At each upright corner of a rover's sensor box, the 4 mm thick end of an acrylic side panel faces the flat inside of an end panel, and rain must not get through the gap between them. The gap is 203.5 mm high and 1 mm wide at 20 °C, and changes by up to 0.4 mm as the acrylic grows and shrinks between −5 and 40 °C. The end panel is taken off for service with the seal on it, and it must not be pushed out of line; 40 seals are used a year.

The seal must follow a gap that moves between about 0.6 and 1.4 mm, without pushing the panels apart. Soft closed-cell foam does both, and its skin of closed cells soaks up no water.

It is 1.5 mm thick. In the usual 1 mm gap it is squeezed by a third, and in the cold, at 1.4 mm, it still touches both faces. Foam of 1 mm would let go as soon as the panel shrank.

The strip is 4 mm wide and 203.5 mm long, exactly the end face of the side panel, so nothing shows outside or reaches into the frame. It is laser-cut from self-adhesive sheet and stuck to the end panel, with which it comes off.

CAD program (build123d, mm):

```python
"""Corner seal."""

from build123d import *

BASE_Z1 = 324
FRAME_Z1 = 528
PANEL_T = 4
PANEL_H, PANEL_GAP = FRAME_Z1 - BASE_Z1, 0.5  # the panels end just short of the base
FOAM_SEAL_T = 1.5  # closed-cell foam, squeezed to 1 in the usual gap


def panel_blank(width):
    with Locations((0, PANEL_GAP / 2)):
        Rectangle(width, PANEL_H - PANEL_GAP)


with BuildPart() as seal:
    with BuildSketch():
        panel_blank(PANEL_T)
    extrude(amount=FOAM_SEAL_T)

result = seal.part
```
